This is the outer half of the armoured shin on a toy robot's left leg. A leg lever inside carries the robot; the shin covers it and grips it.

Datum: the ankle axis and the leg's middle plane. Coordinates are (back, up); x runs outward.
- The other half meets it at x = 0. It brings 2.3 mm tapping screws, which enter 6.4 mm with their 1.8 mm points, at (−13.5, 22.5) and (10.5, 22.5), in 5 mm sockets that end at x = −1.
- Lever: 3 mm plate with its outer face at x = −7, between flanges that stand 4.5 mm outward and 5.6 mm apart, a 2.6 mm screw hole at (−6, 41) and a 3.1 mm hole at (−1, 22).
- A 3 mm thick strut moves in the middle plane, 12 mm ahead of the ankle at the top. It is 4.5 mm wide, and cranked to 6.9 mm ahead from 17 to 28 mm up, where it passes between the bosses.
- The thigh ends 42 mm up, with a recess of 7.6 mm radius, 7.4 mm at its outer end, about (−6, 41).
- The foot swings ±11.8°. Its hood is 32.6 mm wide and 16.5 mm high. Its side recess, 12.2 mm in radius, starts at x = 17.
- It stays on under a 70 N pull. Yearly: 200,000.

The shin needs a sculpted outside and exact supports inside, so it is an injection-moulded ABS shell, 1.8 mm thick, that opens sideways with 1.5° of draft.

Two bosses reach across the middle plane to the lever's face at x = −7. One takes the screw at the knee. The other ends in a 3 mm post through the lever's second hole, so the shin can't turn about that screw. Two more bosses enter the other half's sockets and line up the seam. The 70 N pulls hardest at the ankle's cover. The shin then levers about the knee's boss, 41 mm up, and the two screws 22.5 mm up hold 70 × 41 / 18.5 = 155 N, about 89 N of it in the front one. Its 4.5 mm of full thread shears π × 2.3 × 4.5 = 32.5 mm² of ABS; at a cautious 10 MPa that holds 325 N. The 1.2 mm of skin round that boss's root, π × 5 × 1.2 = 19 mm², holds 190 N in the same way.

The lower edge is cut away so that the foot's hood can swing inside. A round cover, 23 mm across, hangs down over the ankle. Its inner rim is at x = 17.5, 0.5 mm clear of the foot's recess. A 14 mm round cover marks the knee and leaves 0.3 to 0.4 mm to the thigh. A slot at the top lets the strut pass.

Shallow seams in the skin and notches on the ankle's cover are formed by the mould.

Solid bosses would put about 5 mm of ABS behind a 1.8 mm wall and leave sink marks outside. So the three screw holes run on into the skin, with a groove 0.6 mm deep round each boss's root, and the thickest spot left is about 2.4 mm. At the seam's two screws, holes and grooves stop 1.2 mm from the outside; beside the lower seam line the rear groove leaves 0.8 mm. Their core pins are ground to the skin's slope and keyed against turning. The knee's hole and groove stop 1.2 mm under the ring on its cover. Its core pin is 22 mm long and tapers from 1.9 to 1.4 mm, so the gate is kept well away from it, lest the melt bend it.

The post and its boss, which have no hole, are a cross of ribs from tip to skin, 0.8 mm thick at the tip and 1.1 mm at the skin. Ribs under a round boss wouldn't do: the core leaves toward the lever, and the boss would trap it. The cross leaves the post about 4 of a round one's 7 mm²; if the shin is wrenched, the ribs' ends meet the lever's flanges after 0.4 mm. The ribs have only 0.3° of draft over 28 mm, so their slots are polished lengthwise, and an ejector pushes on the post's tip.

The part in build123d (millimetres):

```python
"""Left outer shin. x = 0 is the leg's middle plane, and x runs outward; y runs back and z up, with the ankle's axis at y = 5, z = 24."""

import math
from functools import cache
from build123d import *

WALL = 1.8
DRAFT, SHELL_DRAFT, END_DRAFT = 0.6, 1.5, 1.0
PLAY = 0.2
PILOT_D = 1.9
CLEAR_D = 2.6
BOSS_D = 4.8
WELL_D = 5
WELL_TUBE_D = 7.6
WELL_FLOOR = 1.6
LEAD_IN = 0.4
LEG_X, HIP, KNEE, ANKLE = 26, (5, 96), (-1, 65), (5, 24)  # (y, z), with the leg upright
STRUT_AHEAD = 12
SHIN = ((20, -15, 24, 17, 16, 2.3, 2.2), (30, -15.5, 26, 20.5, 19, 2.3, 2.2), (39, -14, 26, 20.5, 18.5, 2.3, 2.2), (47, -13.5, 22.5, 18, 16.5, 2.3, 2.2), (55, -15.5, 14, 14.5, 14, 2.3, 2.3),
        (61, -18.5, 9, 14, 14, 2.5, 2.5), (64, -17, 7.5, 13, 13, 2.5, 2.5))
LEVER_X = 16
LEVER_T = 3
STRUT_T = 3
STRUT_W = 4.5
THIGH_SCREW = (3, 86)
SHIN_POST = (4, 46)
POST_D = 3
SHIN_SCREWS = ((-8.5, 46.5), (15.5, 46.5))
KNEE_D, KNEE_X, ANKLE_D, ANKLE_X, ANKLE_INSIDE = 14, 17, 23, 23.5, 17.5
ROOT_WALL, ROOT_D = 1.2, 6.8  # the skin left under a screw boss's hole and under the groove round its root; the groove's outside
RIB_TIP, RIB_DRAFT = 0.8, 0.3  # the post's crossed ribs: thickness at the tip, and a draft that makes it 1.1 at the skin
CUT = Mode.SUBTRACT


def sin(degrees):
    return math.sin(math.radians(degrees))


def cos(degrees):
    return math.cos(math.radians(degrees))


def tan(degrees):
    return math.tan(math.radians(degrees))


def faired(rows, fine=16):
    """Many rows on curves that pass through the given ones and never overshoot them."""
    steps = [math.hypot(b[0] - a[0], max(abs(v - u) for u, v in zip(a[1:4], b[1:4]))) for a, b in zip(rows, rows[1:])]
    rates = [[(v - u) / h for u, v in zip(a, b)] for a, b, h in zip(rows, rows[1:], steps)]
    slopes = [rates[0], *([2 * p * q / (p + q) if p * q > 0 else 0 for p, q in zip(a, b)] for a, b in zip(rates, rates[1:])), rates[-1]]
    return [[(1 + 2 * t) * (1 - t) ** 2 * a + t * (1 - t) ** 2 * h * p + t * t * (3 - 2 * t) * b + t * t * (t - 1) * h * q for a, b, p, q in zip(rows[k], rows[k + 1], slopes[k], slopes[k + 1])]
            for k, h in enumerate(steps) for t in (i / fine for i in range(fine))] + [list(rows[-1])]


def between(rows, value, column=0):
    """The row at which that column has the value."""
    a, b = next(((a, b) for a, b in zip(rows, rows[1:]) if value <= b[column]), rows[-2:])
    t = min(max((value - a[column]) / (b[column] - a[column]), 0), 1)
    return [u + t * (v - u) for u, v in zip(a, b)]


def inset(rows, wall, shut):
    """The rows of the surface that lies one wall inside (outside, if negative). An end that isn't shut runs on, so that it stays open."""
    first, last = (rows[0][0] + (wall if shut[0] else -1), rows[-1][0] - (wall if shut[1] else -1))
    out, pick = [], min if wall > 0 else max
    for k in range(161):
        x = first + (last - first) * (1 - cos(k * 180 / 160)) / 2
        ball = [(between(rows, x + wall * cos(a)), wall * sin(a)) for a in range(0, 181, 10)]
        y0, y1, high = (way * pick(way * r[i] - gap for r, gap in ball) for i, way in ((1, -1), (2, 1), (3, 1)))
        out.append([x, y0, y1, max(high, 0.4), between(rows, x)[4]])
    return out


def section(x, y0, y1, high, n, side, past, tilt):
    """Half of a superellipse across X (n: 2 an ellipse, 5 nearly square), leaning in from the parting by the draft."""
    y, half, high = (y0 + y1) / 2, (y1 - y0) / 2, high + past
    lean, points = tan(SHELL_DRAFT) * high, []
    for k in range(17):
        c, s = cos(k * 180 / 16), abs(sin(k * 180 / 16))
        r = (abs(c) ** n + s ** n) ** (-1 / n)
        points.append(Vector(x + tilt * (high * s * r - past), y + (half - lean * s * r) * c * r, side * (high * s * r - past)))
    ways = [Vector(way * tilt * high, -lean, way * side * high) * (math.pi / 16) for way in (1, -1)]
    return Wire([Edge.make_spline(points, ways, parameters=list(range(17)), scale=False), Edge.make_line(points[-1], points[0])])


@cache
def skin(table, side, wall=0.0, shut=(True, True), count=22):
    """Half of a sculpted body along X, on one side of z = 0, through rows (x, y0, y1, below, above, n below, n above).
    With a wall: the room inside it, which reaches past the parting. With a negative wall: the level of a raised panel."""
    rows = faired([(*r[:3], r[3 + (side > 0)], r[5 + (side > 0)]) for r in table])
    rows = inset(rows, wall, shut) if wall else rows
    run = 0
    for a, b in zip([rows[0], *rows], rows):
        run += math.hypot(b[0] - a[0], max(abs(v - u) for u, v in zip(a[1:4], b[1:4])))
        b.append(run)
    picked = [between(rows, run * k / (count - 1), 5) for k in range(count)]
    middle, reach = (rows[0][0] + rows[-1][0]) / 2, (rows[-1][0] - rows[0][0]) / 2
    return Solid.make_loft([section(*r[:5], side, 0.3 * (wall > 0), tan(END_DRAFT) * (middle - r[0]) / reach) for r in picked])


def outline(points):
    """A face through points (u, v); (u, v, r) rounds that corner, and (u, v, "arc") is a point on an arc between its neighbours."""
    with BuildSketch() as face:
        with BuildLine():
            for a, b, c in zip(points, [*points[1:], points[0]], [*points[2:], *points[:2]]):
                if b[2:] == ("arc",):
                    ThreePointArc(a[:2], b[:2], c[:2])
                elif a[2:] != ("arc",):
                    Line(a[:2], b[:2])
        make_face()
        for u, v, *round_ in points:
            if round_ and round_[0] != "arc":
                fillet(face.vertices().sort_by_distance((u, v, 0))[0], round_[0])
    flat = face.face()
    return flat if flat.normal_at().Z > 0 else -flat


def prism(plane, points, start, end, draft=DRAFT):
    """An outline (or a face), drawn at the height start over the plane and extruded to end; it narrows on the way by the draft."""
    face = points if isinstance(points, Face) else outline(points)
    face = plane.offset(start) * (face if end > start else -face)
    way = plane.z_dir * (end - start)
    if not draft:
        return Solid.extrude(face, way)
    top = face.outer_wire().offset_2d(-way.length * tan(draft), kind=Kind.INTERSECTION)
    return Solid.make_loft([face.outer_wire(), Pos(way) * top], ruled=True)


def rect(u0, u1, v0, v1, r=0):
    return [(u, v, r) if r else (u, v) for u, v in ((u0, v0), (u1, v0), (u1, v1), (u0, v1))]


def rod(plane, at, d, start, end, draft=0.0):
    """A round boss or core pin along the plane's normal, d across at start, narrowing toward end by the draft."""
    base = Plane(plane.from_local_coords((*at, start)), x_dir=plane.x_dir, z_dir=plane.z_dir * (1 if end > start else -1))
    length = abs(end - start)
    return Solid.make_cone(d / 2, d / 2 - length * tan(draft), length, base) if draft else Solid.make_cylinder(d / 2, length, base)


def turned(plane, profile, degrees=360):
    """A profile of (radius, height) revolved about the plane's normal, starting from its x direction."""
    return plane * Solid.revolve(Plane.XZ * outline(profile), degrees, Axis.Z)


def bore(plane, at, d, start, end, leads=(1, 1), land=0.0):
    """A straight hole along the plane's normal, with a lead-in at its start, its end or both. With a land, it is straight so far each side of its middle and drafted beyond."""
    length, r = abs(end - start), d / 2
    first, last = (LEAD_IN * lead for lead in leads)
    mouth = r + (length / 2 - land - LEAD_IN) * tan(SHELL_DRAFT) * bool(land)
    waist = [(r, length / 2 + s * land) for s in (-1, 1) if land]
    profile = [(0, 0), (r + first, 0), *([(mouth, first)] if first else []), *waist, *([(mouth, length - last)] if last else []), (r + last, length), (0, length)]
    return turned(joint(plane, at, start, 1 if end > start else -1), profile)


def within(shape, *tools):
    """What the tools have in common with the shape."""
    return [solid for tool in tools if (common := shape & tool) for solid in common.solids()]


def hollow(room, *inside, beyond=None):
    """Shells the part being built, and leaves its bosses and ribs standing. Beyond that plane they stand out of the shell."""
    add(room.cut(*inside) if inside else room, mode=CUT)
    if beyond and (proud := within(prism(beyond, rect(-300, 300, -300, 300), 0, 60, 0), *inside)):
        add(proud)


def engrave(floor, *tools):
    """Sinks the tools' outlines into the part being built, down to the surface of floor."""
    add([solid for tool in tools for solid in (tool - floor).solids()], mode=CUT)


def pierced(shell, openings):
    with BuildPart() as part:
        add(shell)
        add(list(openings), mode=CUT)
    return part.part


O = (0, 0)


def joint(plane, at, height, way=1):
    return Plane(plane.from_local_coords((*at, height)), x_dir=plane.x_dir, z_dir=plane.z_dir * way)


def boss(at, length=40):
    return rod(at, O, BOSS_D, 0, -length, -DRAFT)


def pilot(at, depth=8):
    return rod(at, O, PILOT_D, 1, -depth, DRAFT)


def well(at, length=30, socket=1):
    return rod(at, O, WELL_TUBE_D, -socket, length, -DRAFT)


def well_bores(at, socket=1, length=30):
    """The room for the screw's head, and the socket that centres the other half's boss."""
    return [rod(at, O, WELL_D, WELL_FLOOR, length, -DRAFT), *([bore(at, O, BOSS_D + PLAY, 0, -socket, (0, 1))] if socket else [])]


def screw_hole(at):
    return rod(at, O, CLEAR_D, -0.5, WELL_FLOOR + 0.5)


FRONT = Plane.XZ  # (x, z); heights run forward
SIDE = Plane.YZ  # (y, z); heights run to the robot's left
SIDEWAYS = Plane((0, 0, 0), x_dir=(0, 0, 1), z_dir=(-1, 0, 0))  # a skin along z that parts outer from inner
STRUT_TOP = (HIP[0] - STRUT_AHEAD, HIP[1])
THIGH_JOINT, KNEE_JOINT = (joint(SIDE, at, LEVER_X - LEG_X, -1) for at in (THIGH_SCREW, KNEE))
SHIN_JOINTS = [joint(SIDE, at, -1, -1) for at in SHIN_SCREWS]
LEVER_IN, LEVER_OUT = LEVER_X - LEG_X, LEVER_X + LEVER_T - LEG_X
OUTER = 1


def strut_way(half, bottom, top):
    """The slot by which the strut passes the knee."""
    y = STRUT_TOP[0]
    return prism(SIDE, rect(y - STRUT_W / 2 - 0.6, y + STRUT_W / 2 + 1, bottom, top), -half, half * (STRUT_T / 2 + 0.6))


def lever_fixing(half, screw, post):
    """The boss and the post that clamp the lever between the halves: what is added, and what is bored."""
    if half == OUTER:
        # the boss comes bored from end to end; the post and its boss are pared down to two crossed ribs
        seat, (y, z), t = screw.offset(-LEVER_T), post, RIB_TIP / 2
        blades = [prism(SIDE, sides, LEVER_IN - 2, 26, -RIB_DRAFT) for sides in (rect(y - t, y + t, z - 4, z + 4), rect(y - 4, y + 4, z - t, z + t))]
        stem = [rod(SIDE, post, BOSS_D, LEVER_OUT, 25, -DRAFT), rod(SIDE, post, POST_D, LEVER_OUT, LEVER_IN - 1.5, DRAFT)]
        return [boss(seat, 32) - pilot(seat, 33), *(solid for blade in blades for solid in within(blade, *stem))], []
    return [well(screw, 12, 0), rod(SIDE, post, POST_D + 2.6, LEVER_IN, -25, -DRAFT)], [*well_bores(screw, 0), rod(SIDE, post, POST_D + 0.1, LEVER_IN + 1, LEVER_IN - 1.9)]


def leg_skin(table, half, wall=0.0):
    return SIDEWAYS * skin(table, -half, wall)


def joint_cap(half, at, d, reach, start=0.0):
    """The bevelled round cover on a knee or ankle, with its ring and button."""
    r = d / 2
    return turned(Plane((0, *at), z_dir=(half, 0, 0)), [(0, start), (r + 0.3, start), (r, reach - 0.12 * d), (0.74 * r, reach), (0.58 * r, reach), (0.53 * r, reach - 0.5), (0.48 * r, reach - 0.1), (0, reach + 0.1)])


def ankle_notches(half):
    """Six lines part the bevel of the ankle's cover into facets."""
    r, plane = ANKLE_D / 2, Plane((0, *ANKLE), z_dir=(half, 0, 0), x_dir=(0, 0, 1))
    notch = [(0.78 * r, ANKLE_X + 0.1), (0.78 * r, ANKLE_X - 0.75), (r + 0.4, ANKLE_X - 0.12 * ANKLE_D - 0.7), (r + 0.4, ANKLE_X + 0.1)]
    return [plane * prism(FRONT, notch, -0.3, 0.3, 0).rotate(Axis.Z, 30 + 60 * k) for k in range(6)]


@cache
def shin_shell(half):
    fixing, bores = lever_fixing(half, KNEE_JOINT, SHIN_POST)
    seams = [[(-22, z + 1), (0, z, "arc"), (28, z + 4), (28, z + 4.8), (0, z + 0.8, "arc"), (-22, z + 1.8)] for z in (41, 50.8)]
    with BuildPart() as part:
        add(leg_skin(SHIN, half))
        engrave(leg_skin(SHIN, half, 0.4), *(prism(SIDE, seam, -half, half * 22, -DRAFT) for seam in seams))
        add([joint_cap(half, KNEE, KNEE_D, KNEE_X), joint_cap(half, ANKLE, ANKLE_D, ANKLE_X)])
        add(ankle_notches(half), mode=CUT)
        room = leg_skin(SHIN, half, WALL).fuse(*(rod(SIDE, at, d - 2 * WALL + 0.4, -half * 0.3, half * (reach - 2.3), 1.2) for at, d, reach in ((KNEE, KNEE_D, KNEE_X), (ANKLE, ANKLE_D, ANKLE_X))))
        if half == OUTER:
            # against sink marks, the room reaches deeper into the skin round each screw boss and in its hole; at the knee, to under the cover's ring
            roots = [rod(SIDE, at, ROOT_D, -0.2, 25, DRAFT) for at in SHIN_SCREWS]
            room = room.fuse(rod(SIDE, KNEE, ROOT_D, -0.2, KNEE_X - 0.5 - ROOT_WALL, DRAFT), *within(leg_skin(SHIN, half, ROOT_WALL), *roots))
            hollow(room, *fixing, *(boss(at, 25) - pilot(at, 26) for at in SHIN_JOINTS), beyond=SIDE.reverse())
        else:
            hollow(room, *fixing, *map(well, SHIN_JOINTS))
            add([*bores, *(tool for at in SHIN_JOINTS for tool in well_bores(at))], mode=CUT)
    return part.part


def shin_openings(half):
    """The skirt's edge rises over the instep, and clears the foot through the whole swing."""
    skirt = prism(SIDE, [(-25, 41.5), (-14, 38.2), (-5, 31.8), (5, 30), (30, 29), (30, 5), (-25, 5)], -half, half * ANKLE_INSIDE)
    if half == OUTER:
        return [skirt, strut_way(half, 59.2, 75)]
    return [skirt, strut_way(half, 59.2, 75), *map(screw_hole, (KNEE_JOINT, *SHIN_JOINTS)), prism(SIDE, rect(-8.6, 7.5, 59.5, 75), 1, LEVER_IN - 0.4)]


@cache
def make_left_outer_shin():
    return pierced(shin_shell(OUTER), shin_openings(OUTER))


result = make_left_outer_shin()
```
